- One of two arms that join a chamber's lid to its hinge and, with a spring, balance it.
- Datum: hinge pin axis, lid shut; y toward the rear, z up, mm.
- Lid: top face z −10, with M5 threads at y −190 and −130, 5.5 of thread used.
- Pin 8, in two bronze bushes 8 × 12 × 6. Between them hangs a bar 7.8 thick, with an eye of 7.5 radius round the pin. At 120° its horn stops the arm's top face, on the stretch that lies 8 to 14 in front of the pin when shut.
- Hinge post: slot 21.2 wide, floor at least 20.5 below the pin.
- Below the pin a flat, level, hard face, with an 8.2 slot in its middle, is pushed up by 920 N when 10.7 under the pin, and by 50 N more per mm lower.
- Lid with arms: 13.5 kg, centre about 200 in front of the pins and 29 below them. It opens 120°.
- Wanted: stays put over most of the swing, but settles shut by its own weight.
- 80 a year.

Each arm carries 13.5 × 9.81 × 0.200/2 = 13.2 N m with the lid level. As the centre hangs below the pins, that falls to 12.4 N m at 30°, 8.3 at 60° and 1.9 at 90°. A cam on the arm's end can roughly follow that. Its flank is an arc of 20 mm radius centred 9.8 mm in front of the pin and 1.7 below it. At 30° the lever is 9.3 mm and the push 1,220 N: 11.4 N m against 12.4. At 60° it is 6.5 against 8.3. Friction must hold the rest. At 60° the cam rubs with 1,010 N at 12.4 mm below the pin's axis, and the pin with 940 N at 4 mm, so 1.8 N m takes a coefficient of 0.11. Greased steel and bronze give about 0.1 to 0.15. At 0.1 it holds only 1.6 N m and the lid sinks, so as drawn it isn't sure to stay put. The spring must be 2 mm longer when free, which adds 100 N. At 60° the cam then gives 7.1 N m, and the missing 1.2 takes a coefficient of 0.07. Shut, it lifts with 3.7 N m against 13.2, so the lid still settles. The first lid must be tried at 60° all the same.

Near shut a nose of 4 mm radius takes over. Its lever shrinks to 2.5 mm when shut, so the lid wins and settles.

The end is forked by an 8 mm slot for the hanging bar, leaving two 6 mm cheeks for the bushes. At the nose the longer spring's 1,490 N on 11.8 mm of width gives about 1,080 MPa of contact pressure. I therefore mill the arm from 420 and induction-harden the cam.

The bar is 20 mm square, which puts the pin 10 mm above the lid. Counterbores leave 10.5 mm under the M5 heads.

CAD program (CadQuery, mm):

```python
"""Lid arm."""

from math import cos, radians, sin, sqrt, tan
import cadquery as cq

CLEAR = {1.6: 1.8, 3: 3.4, 4: 4.5, 5: 5.5, 8: 9, 10: 11}
HINGE_Y = 208
ARM, ARM_NOSE, ARM_SCREW_YS, ARM_SCREW_SEAT, ARM_BUSH = 20, -4, (18, 78), 10.5, 12
CAM_NOSE_AT, CAM_NOSE_R, CAM_FLANK_R, CAM_BLEND = (-2.5, -16), 4, 20, 27
FORK_GAP, FORK_ROOT = 8, 8


def rim(centre, radius, angle):
    """The point on a circle at an angle from its lowest point."""
    a = radians(angle)
    return centre[0] + radius * sin(a), centre[1] - radius * cos(a)


CAM_FLANK_AT = rim(CAM_NOSE_AT, CAM_NOSE_R - CAM_FLANK_R, CAM_BLEND)


def make_lid_arm():
    """Its origin is on the pin's axis. Its forked end is the cam: the flank balances the lid, and the nose lets it settle on the gasket by its own weight."""
    half, nose = ARM / 2, ARM_NOSE - HINGE_Y
    crest = (CAM_FLANK_AT[0] + sqrt(CAM_FLANK_R**2 - (half - CAM_FLANK_AT[1]) ** 2), half)
    front, tip, blend = (rim(CAM_NOSE_AT, CAM_NOSE_R, angle) for angle in (-60, 0, CAM_BLEND))
    root = (front[0] + (front[1] + half) * tan(radians(30)), -half)
    screws = [(0, y - HINGE_Y) for y in ARM_SCREW_YS]

    arm = (
        cq.Workplane("YZ")
        .polyline([front, root, (nose, -half), (nose, 0), (nose + 12, half), crest])
        .threePointArc(rim(CAM_FLANK_AT, CAM_FLANK_R, 90), blend)
        .threePointArc(tip, front)
        .close()
        .moveTo(0, 0)
        .circle(ARM_BUSH / 2)
        .extrude(half, both=True)
        .edges("|X")
        .edges(cq.selectors.NearestToPointSelector((0, *root)))
        .fillet(3.5)
    )
    fork = (
        cq.Workplane("XY")
        .box(FORK_GAP, 2 * ARM, 2 * ARM + half, centered=(True, True, False))
        .translate((0, ARM - FORK_ROOT, -2 * ARM))
    )
    return (
        arm.cut(fork)
        .copyWorkplane(cq.Workplane("XY", origin=(0, 0, half)))
        .pushPoints(screws)
        .cboreHole(CLEAR[5], 11.5, ARM - ARM_SCREW_SEAT)
    )


result = make_lid_arm()
```
